In each shoulder of a crawling robot a servo turns an arm hub that runs in its own bearings, and the two axes may miss each other by a few tenths of a millimetre. This piece passes the torque, up to 5.8 N m both ways, without passing any side load. Take the outer face of the servo's horn as zero, outward positive. The horn is a bar 34 x 14 mm, 4 mm thick, behind that face, with a 7.6 mm screw head standing 2.2 mm proud of it. The hub ends in a tongue 8 mm wide across its 30 mm diameter, from 2.3 to 5.8 mm. The housing round them is bored to 37 mm. Four are needed a year.

A disc with a slot in each face, at right angles, slides on the horn one way and on the tongue the other. Offset then turns into sliding, and only the friction in the slots still loads the servo's shaft sideways. The flanks press about 10 mm from the axis, so at 5.8 N m and a friction of 0.2 that is up to 0.2 x 5800 / 10, or 116 N, in each slot. The two act at right angles and both reach the shaft, together up to 1.4 x 116, about 160 N, and less in proportion at lower torque. Side load is thus limited but not nil as the brief asks, and the servo's own bearings must carry this rest. Acetal slides dry on aluminium, and it is turned from rod with the slots milled.

The disc is 35 mm across, which leaves 1 mm to the housing, and 9 mm thick. The horn's slot is 14.08 mm wide and 4 mm deep, the tongue's 8.08 mm wide and 3.5 mm deep. The 0.08 mm play keeps backlash small. A web of 1.5 mm remains where they cross.

At 5.8 N m the pressure at the tongue's ends is at most about 20 MPa, low for acetal. Edges chamfered by 0.5 mm help it find both parts unseen. A 9 mm bore clears the screw head. Between horn and hub it floats 0.4 mm each way, so it needs no fastening.

CAD program (CadQuery, mm):

```python
"""Coupling disc. z = 0 is its face toward the servo, 3.6 mm behind the horn's outer face; z points outward."""

import cadquery as cq

HORN_W = 14
HORN_T = 4
DISC_D = 35
DISC_H = 9
DISC_BORE = 9
DISC_PLAY = 0.08
TONGUE_W = 8
TONGUE_H = 3.5
LEAD_IN = 0.5
DISC_SLOTS = [(HORN_W + DISC_PLAY, HORN_T), (TONGUE_W + DISC_PLAY, TONGUE_H)]  # width and depth: the horn's, the hub's

disc = cq.Workplane("XY").circle(DISC_D / 2).circle(DISC_BORE / 2).extrude(DISC_H)
for across, (width, depth) in zip((cq.Plane.named("YZ"), cq.Plane((0, 0, DISC_H), (1, 0, 0), (0, 1, 0))), DISC_SLOTS):
    flank = [(width / 2 + LEAD_IN, 0), (width / 2, LEAD_IN), (width / 2, depth)]
    slot = (
        cq.Workplane(across)
        .polyline(flank + [(-x, y) for x, y in flank[::-1]])
        .close()
        .extrude(DISC_D, both=True)
    )
    disc = disc.cut(slot)

result = disc
```
